An air-driven acid pump needs a flexible wall between air inside and liquid outside. It must move at least 18 mL for each 5 mm stroke, after a 16 mm rod on the liquid side has taken its share, at 2.6 cycles a second. Air is at 3 bar, at most 4.1, also when the pump stalls. Zero is the face of the 74 mm plate that the closed end pushes, at mid-stroke; it moves ±2.5 mm. The chamber's bore is 90 mm. At 93.2 mm it steps out to 100 mm, 3.5 mm deep, where a screwed housing clamps the open end. The housing's 64.8 mm land enters the open end from 85.2 mm on and carries an O-ring; its 61 mm plug reaches in to 9.5 mm, and widens to the land between 81.2 and 85.2 mm. Strong acids and bases, no metal. 100 a year, plus spares.

I turn the bellows in one piece from PTFE rod, so there is no seam to split. The folds lie between 65 and 87 mm, a mean of 76 mm: less the rod that is 4337 mm², or 21.7 mL a stroke. They clear the chamber by 1.5 mm and the plug by 2 mm. Only the last ply and root, which hardly move, lie closer, down to 0.1 mm, where the plug widens to its land.

Fourteen folds share the stroke, so each gives only 0.36 mm. The plies are 1.5 mm thick, with 2.5 mm left at crests and roots, and the groove ends are rounded to 0.5 mm because cracks would start there. The inner grooves are cut first, while the barrel is still solid and stiff, and the outer ones last.

The closed end is 4 mm thick and backed by the plate. At the open end an 89.8 mm spigot carries an O-ring toward the liquid. The 4 mm flange stands 0.5 mm proud of its step, so that the housing really clamps it. I estimate 7.3 MPa at the roots when stalled on 3 bar, and 8.6 on 4.1 bar, which is close to PTFE's yield; life is to be cycle-tested.

The model, in build123d:

```python
"""Pump bellows. Turned from PTFE: grooves from inside and outside alternate along it. z counts from the pump's middle, so the plate's face, the brief's zero, lies at z = 22.5."""

from build123d import *

STROKE = 5
CENTRE_WALL = 13
CHAMBER_D = 90
LEAD_IN = 0.8
PUSH_T = 7
BELLOWS_D, BELLOWS_BORE, BELLOWS_END, FOLDS, PLY, CREST = 87, 65, 4, 14, 1.5, 2.5  # stalled on 3 bar at full stroke, the plies bear 4.6 MPa and their roots 7.3
INNER_GAP, ROOT_R = 1.8, 0.5  # the grooves' roots are rounded; an outer groove is one half round
FOLD = 2 * PLY + INNER_GAP + 2 * ROOT_R
SPIGOT_L = 8
SPIGOT_PLAY = 0.2
FLANGE_D = 100
FLANGE_T = 4
ROD_END = CENTRE_WALL + STROKE / 2
BELLOWS_Z = ROD_END + PUSH_T
FOLDS_Z = BELLOWS_Z + BELLOWS_END
STEP_Z = FOLDS_Z + FOLDS * FOLD + SPIGOT_L
HOUSING_Z, SEAL_Z = STEP_Z + FLANGE_T, STEP_Z - SPIGOT_L / 2
WET_GROOVE = (85.2, 4)
PLUG_D = 61
CUT = Mode.SUBTRACT


def span(x0, x1, y0, y1, radius=0, mode=Mode.ADD):
    """A rectangle by its edges, in the open sketch."""
    with Locations(((x0 + x1) / 2, (y0 + y1) / 2)):
        if radius:
            RectangleRounded(x1 - x0, y1 - y0, radius, mode=mode)
        else:
            Rectangle(x1 - x0, y1 - y0, mode=mode)


def profile(*points):
    """Half section of a round piece from (diameter, z) corners."""
    with BuildSketch(Plane.XZ) as section:
        Polygon(*[(d / 2, z) for d, z in points], align=None)
    return section.sketch


def ring_groove(root, width, z):
    """For an O-ring, round the z axis of the open part."""
    revolve(profile((root, z - width / 2), (root + 6, z - width / 2), (root + 6, z + width / 2), (root, z + width / 2)), Axis.Z, mode=CUT)


INNER_ROOT, OUTER_ROOT = BELLOWS_D - 2 * CREST, BELLOWS_BORE + 2 * CREST
INNER_FOLDS, OUTER_FOLDS = [[FOLDS_Z + k * FOLD + middle for k in range(FOLDS)] for middle in (PLY + INNER_GAP / 2, FOLD - ROOT_R)]

spigot, rim = CHAMBER_D - SPIGOT_PLAY, FLANGE_D - 2 * SPIGOT_PLAY
with BuildPart() as bellows:
    revolve(profile((0, BELLOWS_Z), (BELLOWS_D - 4, BELLOWS_Z), (BELLOWS_D, BELLOWS_Z + 2), (BELLOWS_D, STEP_Z - SPIGOT_L), (spigot, STEP_Z - SPIGOT_L), (spigot, STEP_Z), (rim, STEP_Z),
                    (rim, HOUSING_Z), (BELLOWS_BORE + 2 * LEAD_IN, HOUSING_Z), (BELLOWS_BORE, HOUSING_Z - LEAD_IN), (BELLOWS_BORE, FOLDS_Z), (0, FOLDS_Z)), Axis.Z)
    with BuildSketch(Plane.XZ):
        for z in INNER_FOLDS:
            span(PLUG_D / 2, INNER_ROOT / 2, z - INNER_GAP / 2, z + INNER_GAP / 2, ROOT_R)
        with Locations(*[(BELLOWS_D / 2, z) for z in OUTER_FOLDS]):
            SlotOverall(BELLOWS_D - OUTER_ROOT, 2 * ROOT_R)
    revolve(axis=Axis.Z, mode=CUT)
    ring_groove(*WET_GROOVE, SEAL_Z)

result = bellows.part
```
